An electrical enclosure stands on the floor at the stern of each hull, and it needs something to stand on and screw to. Two of these carry one enclosure.

Datum: the point on the hull floor under the enclosure's middle. Its M4 fixing holes lie at 75 mm to either side and 70 mm fore and aft. Its feet are 3 mm thick and the screws are M4 × 16. A steel plate 30 mm wide runs along the centreline and stands 16 mm above the floor, and the enclosure must clear it. To starboard, a pipe nut begins 21 mm outside the line of holes. The floor is flat for 100 mm ahead of the datum.

The floor is 5 mm ASA with the sea beneath it, so it may not be drilled. Bilge water can lie here. The loaded enclosure weighs about 1.2 kg; allow 5 g for slamming. We build 80 a year.

The floor may not be pierced, so the part is bonded down and carries its own blind threads. I use ASA, the floor's own material: the two grow alike in heat, and bilge water does not corrode it.

It is a sawn bar, 170 × 24 × 20 mm, lying fore and aft under two fixing holes 140 mm apart. The 20 mm height lifts the enclosure 4 mm clear of the steel plate. It also gives room for long threads, which plastic needs. The screws enter 13 mm, the thread runs 14.5 mm, and about 3 mm stays solid under the drill point.

Slamming gives 1.2 × 5 × 9.81 = 59 N over four screws, about 15 N each. The 12 mm half-width keeps 9 mm from the pipe nut, and the fore end stops 15 mm before the flat does.

The part in FreeCAD (millimetres):

```python
"""Box batten. x lies fore and aft and z up from the hull floor; the origin is the middle of the underside, 75 mm to the side of the brief's datum."""

import FreeCAD as App
import Part
from FreeCAD import Vector

ENDS = (1, -1)  # bow, stern
PITCH = {3: 0.5, 4: 0.7, 5: 0.8, 6: 1, 8: 1.25, 12: 1.5, 16: 1.5, 20: 1.5, 24: 1.5, 25: 1.5, 30: 1.5}
RUN_OUT = 1.6  # pitches of drilled hole beyond a blind thread
CORE = 6.8
BATTEN, BATTEN_THREAD = (170, 24, 20), 14.5
BOX_FEET = (150, 140)


def tap_room(d, depth):
    """A blind thread below z = 0, and the drilled hole that runs on beyond it."""
    core, floor = CORE if d == 8 else d - PITCH[d], depth + RUN_OUT * PITCH[d]
    thread = Part.makeCylinder(d / 2, depth, Vector(0, 0, -depth))
    drilled = Part.makeCylinder(core / 2, floor - depth, Vector(0, 0, -floor))
    tip = Part.makeCone(0, core / 2, 0.3 * core, Vector(0, 0, -floor - 0.3 * core))
    return thread.multiFuse([drilled, tip]).removeSplitter()


def backing_bar(size, holes, depth):
    """Bonded inside the hull. Its threads are blind, so that no water follows the screws."""
    bar = Part.makeBox(*size, Vector(-size[0] / 2, -size[1] / 2, 0))
    for x, y, d in holes:
        bar = bar.cut(tap_room(d, depth).translated(Vector(x, y, size[2])))
    return bar


result = backing_bar(BATTEN, [(k * BOX_FEET[1] / 2, 0, 4) for k in ENDS], BATTEN_THREAD)
Part.show(result)
```
